When a farm drone is folded, its front arms lie along the frame. Each needs a holder that keeps it from swinging during transport.

- Datum: a point halfway up the flat outer face of a 60 mm high beam. A line through it crosses the beam's length at 21°.
- Two M5 threads lie on that line, 18 mm either side of the datum. Their heads are 8 mm across and stand 0.6 mm proud.
- The folded arm is a 42 mm tube. Opposite the datum, its axis is 88.9 mm out from the face and 100.6 mm below the line, measured square to it. It follows the line but splays 5.4° away from the beam.
- The arm swings in from outside and is pushed home and pulled free by hand.
- It weighs about 3 kg. A sideways jolt of 1 g puts 60 N on the holder.
- The tube's surface must not be scratched.
- Outdoor use, with fertiliser dust.
- 40,000 a year.

The holder must give way to a hand yet keep a 3 kg arm, so I mould it in a hard TPU, which snaps without scratching the tube. The jaw opens outward, where the arm comes from. Its mouth is 36 mm wide for a 42 mm tube, so it must open by 6 mm, and it flares to guide the tube in. The strut joins the jaw close behind the upper lip and stiffens it, so the lower lip does most of the bending. The force at which it lets go must be tested against the 60 N jolt.

The bore is 42.3 mm at the middle and widens by 7° a side toward both ends, which accepts the 5.4° splay. A 5 mm rib runs round the back of the jaw.

A strut reaches down and out to the jaw. It is pocketed from both sides to a 3 mm web with 4 mm edges, and the mould parts at that web. The foot is 50 mm long and 40 × 4 mm at the parting, with recesses 8.2 mm across over the thread heads. The screw holes run across the mould's pull, so they are drilled. The foot's faces run 25 mm deep into each half of the mould, where TPU would cling to straight walls, so each narrows by 0.5° away from the parting. This leaves the seat 0.16 mm off the beam at the screws, which pull it flat. The recesses are 0.8 mm deep from the middle of the seat, so that at least 0.6 mm is left for the heads.

The part in FreeCAD (millimetres):

```python
"""Front arm cradle."""

import math
import FreeCAD as App
import Part
from FreeCAD import Vector

BEAM_W = 30
BEAM_IN = 118
BEAM_OUT = BEAM_IN + BEAM_W
TONGUE_Y = 170
TONGUE_LIFT = 3
TUBE_D = 42
TILT = 8  # of the end frame against the beams
STOP = (143, 278)
HEADING = 34.5
CRANK = -13
FOLD = 119
PIN_X = 12
PIN_Y = 36
CRADLE_AT = 310
CRADLE_W = 24
CRADLE_FOOT = 4
CRADLE_SCREW = 18
CRADLE_WALL, CRADLE_LIP = 7, 3
SIDES = (1, -1)

X, Y, Z = Vector(1, 0, 0), Vector(0, 1, 0), Vector(0, 0, 1)


def outline(points, z, r=0, inset=0):
    """A wire at height z through corners (x, y), rounded by r, moved in by inset."""
    spots = [Vector(px, py, z) for px, py in points]
    area = sum(a.x * b.y - a.y * b.x for a, b in zip(spots, spots[1:] + spots[:1]))
    sense = math.copysign(1, area)
    runs = []
    for k, here in enumerate(spots):
        come = (here - spots[k - 1]).normalize()
        go = (spots[(k + 1) % len(spots)] - here).normalize()
        turn = math.atan2(come.cross(go).z, come.dot(go))
        left = Z.cross(come + go).normalize()
        here = here + left * (sense * inset / math.cos(turn / 2))
        if r:
            radius = r - inset * sense * math.copysign(1, turn)
            lead = radius * math.tan(abs(turn) / 2)
            bulge = math.copysign(radius, turn) * (1 / math.cos(turn / 2) - 1)
            runs.append((here - come * lead, here + left * bulge, here + go * lead))
        else:
            runs.append((here,))
    edges = []
    for run, after in zip(runs, runs[1:] + runs[:1]):
        if len(run) > 1:
            edges.append(Part.Arc(*run).toShape())
        edges.append(Part.LineSegment(run[-1], after[0]).toShape())
    return Part.Wire(edges)


def pad(points, z0, z1, draft, r=0, inset=0):
    """A solid on an outline from z0 to z1; a positive draft narrows it on the way."""
    taper = (z1 - z0) * math.tan(math.radians(draft))
    return Part.makeLoft([outline(points, z0, r, inset), outline(points, z1, r, inset + taper)], True, True)


def post(x, y, d, height, draft):
    """A round boss, d across at its base."""
    far = d / 2 - height * math.tan(math.radians(draft))
    return Part.makeCone(d / 2, far, height, Vector(x, y, 0))


def cradle_place():
    """The middle of the cradle's jaw, outward from the beam and along the cradle."""
    frame = (App.Placement(Vector(0, TONGUE_Y, TONGUE_LIFT), App.Rotation(X, TILT))
             * App.Placement(Vector(0, -TONGUE_Y, 0), App.Rotation()))
    root = frame * App.Placement(Vector(STOP[0], STOP[1], 0), App.Rotation(Z, HEADING))
    folded = (root * App.Placement(Vector(PIN_X, -PIN_Y, 0), App.Rotation(Z, -FOLD))
              * App.Placement(Vector(-PIN_X, PIN_Y, 0), App.Rotation(Y, -CRANK)))
    jaw = folded.multVec(Vector(CRADLE_AT, 0, 0))
    along = folded.Rotation.multVec(X)
    return jaw.x - BEAM_OUT, jaw.z * math.hypot(1, along.z / along.y)


def cradle_moulding():
    (x, y), jaw = cradle_place(), TUBE_D / 2
    up = math.copysign(1, y)
    foot = [(0, -20), (CRADLE_FOOT, -20), (CRADLE_FOOT, 20), (0, 20)]
    strut = [(1, -18 * up), (x - 2, y - (jaw + 2) * up), (x - jaw - 2, y), (1, 18 * up)]
    lip = jaw - CRADLE_LIP
    mouth = [(x, y + lip), (x + 13, y + lip), (x + 33, y + jaw + 9),
             (x + 33, y - jaw - 9), (x + 13, y - lip), (x, y - lip)]

    half = pad(foot, 0, CRADLE_SCREW + 7, 0.5)
    half = half.fuse(pad(strut, 0, CRADLE_W / 2, 1))
    half = half.cut(pad(strut, 1.5, CRADLE_W, -1, 5.5, 4))
    half = half.fuse(post(x, y, TUBE_D + 2 * CRADLE_WALL, CRADLE_W / 2, 1))
    half = half.fuse(post(x - 3, y, TUBE_D + 2 * CRADLE_WALL + 10, 2.5, 1))  # spine of the jaw
    half = half.removeSplitter()
    half = half.cut(post(x, y, TUBE_D + 0.3, CRADLE_W, -7))
    half = half.cut(pad(mouth, 0, CRADLE_W, -1))  # mouth, narrower than the tube
    return half.fuse(half.mirror(Vector(0, 0, 0), Z)).removeSplitter()


def screw_hole(z):
    """A through hole, with a drilled recess in the seat."""
    core, depth = 8.2 / 2, 0.8  # 0.6 for the thread heads, 0.2 for the seat's draft
    hole = Part.makeCylinder(5.5 / 2, CRADLE_FOOT + 2, Vector(-1, 0, z), X)
    recess = Part.makeCylinder(core, depth + 1, Vector(-1, 0, z), X)
    tip = Part.makeCone(core, 0, 0.6 * core, Vector(depth, 0, z), X)
    return [hole, recess, tip]


result = cradle_moulding()
for s in SIDES:
    for tool in screw_hole(s * CRADLE_SCREW):
        result = result.cut(tool)
result = result.removeSplitter()

Part.show(result)
```
